An emergency stop button must be within reach of the right-hand rider on a field machine. This part holds it on a nearby frame post.

- The post is a 40 × 40 mm steel tube. The datum is the middle of its flat rear face.
- The button's axis is vertical, 40 mm behind that face and in line with the post's middle. The rider presses downward.
- The button needs a 22.3 mm hole. Its head is 40 mm across, and its nut underneath is 29 mm across.
- Its thread clamps panels up to 6 mm thick.
- A fist may strike it with 200 N.
- Sixty a year, painted with the frame.

The whole job is a short shelf, so one flat plate welded to the post is enough, with no fold and no screws. It is laser-cut from 4 mm S235, which the button's nut can still clamp.

A blow of 200 N at 40 mm gives 8 N m at the weld. The plate is 40 mm wide there, as wide as the post: 8,000 / (40 × 4² / 6) = 75 MPa.

Toward its free end it widens to 44 mm, so the 40 mm head does not overhang its sides. It ends 24 mm past the button's axis, with 12 mm corner radii, because a rider's sleeve or knee passes here.

The part in FreeCAD (millimetres):

```python
"""Button bracket. The origin is on the button's axis, at the plate's underside, with z up; the post's rear face is x = -40."""

import FreeCAD as App
import Part
from FreeCAD import Vector

BUTTON_HOLE = 22.3
BODY_IN_Y = 450
RAIL = (40, 50, 2.5)
INNER_Y = BODY_IN_Y + RAIL[0] / 2
TAIL = 900
GATE_T = 4
RIGHT_BUTTON = (TAIL + 40, INNER_Y, 720)

t = GATE_T
rear = TAIL - RIGHT_BUTTON[0]
corners = [Vector(rear, -20, 0), Vector(24, -22, 0), Vector(24, 22, 0), Vector(rear, 20, 0)]
shape = Part.Face(Part.makePolygon(corners + corners[:1]))
part = shape.extrude(Vector(0, 0, t))

# Round the two upright edges at the front
front = [e for e in part.Edges if abs(e.CenterOfMass.x - 24) < 1e-4 and abs(e.CenterOfMass.z - t / 2) < 1e-4]
part = part.makeFillet(12, front)

part = part.cut(Part.makeCylinder(BUTTON_HOLE / 2, t + 2, Vector(0, 0, -1)))

result = part
Part.show(result)
```
